A 3.8 kg battery pack in a plastic case, 330 mm long, slides endways into a bay under a robot and is locked by a bolt that drops 3 mm into the tray below it; this part keeps the pack from lifting off that bolt, even if the machine tips over. From the underside of the bay's 3 mm roof, the pack's top is 9 mm down, and the roof has two holes for M3 x 10 screws from above, 160 mm apart along the pack's path. With the pack home, they lie 52 and 212 mm from its inner end, and the bolt 296 mm from it. Users push the pack in tilted and with dirty hands, and 400 are needed a year.

The pack may rise by less than the bolt's 3 mm. An 8 mm high rail under the roof leaves 1 mm above the pack. Even if the pack tilts up at its bolt end, about 1.6 mm of the bolt stays in the tray.

Acetal slides well on a plastic case and needs no grease. The rail is laser-cut from 8 mm sheet, lying on its side, so that the cut itself forms the ramps. It is 240 mm long. At each end, the height falls from 8 to 1 mm over 35 mm, a slope of about 11 degrees, which levels a pack that comes in tilted. With a ramp at both ends, it can't be fitted the wrong way round.

Two M3 threads are tapped through the 8 mm height, 160 mm apart. The screws reach 7 mm into them and don't stand out towards the pack.

CAD program (CadQuery, mm):

```python
"""Top guide. Keeps the battery down, and its bolt in the tray; its ramps level a pack that comes in tilted.

Drawn upside down: z = 0 is the roof's underside, and z runs down toward the pack."""

import cadquery as cq

GUIDE = 8
GUIDE_L = 240
GUIDE_RAMP = 35
GUIDE_HOLES = [(-80, 0), (80, 0)]


def mirrored(half):
    """A symmetric outline from its half on +x."""
    return [*half, *((-x, z) for x, z in reversed(half))]


result = (
    cq.Workplane("XZ")
    .polyline(mirrored([(GUIDE_L / 2, 0), (GUIDE_L / 2, 1), (GUIDE_L / 2 - GUIDE_RAMP, GUIDE)]))
    .close()
    .extrude(GUIDE / 2, both=True)
    .faces(">Z")
    .workplane(origin=(0, 0, 0))
    .pushPoints(GUIDE_HOLES)
    .hole(3)
)
```
